- Target for an inductive end-of-travel sensor, carried on the end face of a moving plate.
- Datum: the plate's underside, h = 0, and the slider's centreline, y = 0.
- Sensor: 8 mm across, axis at y = -24, h = 5, facing the target squarely. Its range of 6 mm on all metals is rated to IEC 60947-5-2, and the switching point must be predictable.
- Plate: end face 9 mm high, M3 threads 5.5 mm deep at y = -10 and -2, h = 4.
- A ram runs past the end face, filling everything within 16 mm of the centreline from h = 8 upward.
- A motor lies alongside: 42 mm square, centred on y = -52, h = -23, corners cut by 4 mm. The target passes over its inner edge.
- No load but its own weight. 20 a year.

A sensor's rated range is measured on the standard target, a mild steel square three times the range in width. So the flag is an 18 mm square of galvanised steel, centred on the sensor's axis. Aluminium would trip this sensor as well, but the standard's limits are stated for steel.

Two neighbours intrude. The ram takes a notch of 1.5 x 6.5 mm from the inner upper corner, which leaves 0.5 mm of air. The two outer corners are cut by 3 mm, and the lower cut clears the motor's edge by about 2 mm. Together they cost 6% of the square, all of it away from the sensor's face.

An arm 7 mm high leads to the two M3 holes, which lie beside the square so that the screw heads stay out of the sensing area. All of it is one flat laser-cut blank, 1.5 mm thick, with no bend to set.

CAD program (FreeCAD, mm):

```python
"""Sensor flag. Its x is the brief's y; its y is measured from the slider's back, so the plate's underside, h = 0, lies at y = 53 (TABLE_TOP). The square faces a sensor; it is notched for the ram, and its outer corners clear the motor."""

import FreeCAD as App
import Part
from FreeCAD import Vector

CLEAR = {3: 3.4, 4: 4.5, 5: 5.5, 6: 6.6, 10: 11}
KEY_DEPTH = 1
TABLE_Z = 45.5
TABLE_T = 7.5
TABLE_TOP = TABLE_Z + TABLE_T
SADDLE_T = 9
SADDLE_SEAT = TABLE_TOP + SADDLE_T - KEY_DEPTH
SENSOR_Y = -24
SENSOR_Z = 58
FLAG_W, FLAG_T, FLAG_CORNER, FLAG_R, FLAG_GAP = 18, 1.5, 3, 0.75, 0.5  # the standard target of IEC 60947-5-2 for a range of 6
FLAG_ARM_W = 7
FLAG_ARM_END = 3
FLAG_BOLT_YS = (-10, -2)
FLAG_BOLT_H = 4
RAM_W = 32

bolt_z = TABLE_TOP + FLAG_BOLT_H
left, right = SENSOR_Y - FLAG_W / 2, SENSOR_Y + FLAG_W / 2
bottom, top = SENSOR_Z - FLAG_W / 2, SENSOR_Z + FLAG_W / 2
notch_x = -(RAM_W / 2 + FLAG_GAP)
notch_y = SADDLE_SEAT - FLAG_GAP  # also the arm's upper edge
arm_bottom = bolt_z - FLAG_ARM_W / 2

points = [
    Vector(left, bottom + FLAG_CORNER, 0),
    Vector(left + FLAG_CORNER, bottom, 0),
    Vector(right, bottom, 0),
    Vector(right, arm_bottom, 0),
    Vector(FLAG_ARM_END, arm_bottom, 0),
    Vector(FLAG_ARM_END, notch_y, 0),
    Vector(notch_x, notch_y, 0),
    Vector(notch_x, top, 0),
    Vector(left + FLAG_CORNER, top, 0),
    Vector(left, top - FLAG_CORNER, 0),
]
blank = Part.Face(Part.makePolygon(points + points[:1]))
flag = blank.extrude(Vector(0, 0, FLAG_T))

upright = [e for e in flag.Edges if abs(e.CenterOfMass.z - FLAG_T / 2) < 1e-6]
flag = flag.makeFillet(FLAG_R, upright)

for y in FLAG_BOLT_YS:
    flag = flag.cut(Part.makeCylinder(CLEAR[3] / 2, FLAG_T + 2, Vector(y, bolt_z, -1)))

result = flag
Part.show(result)
```
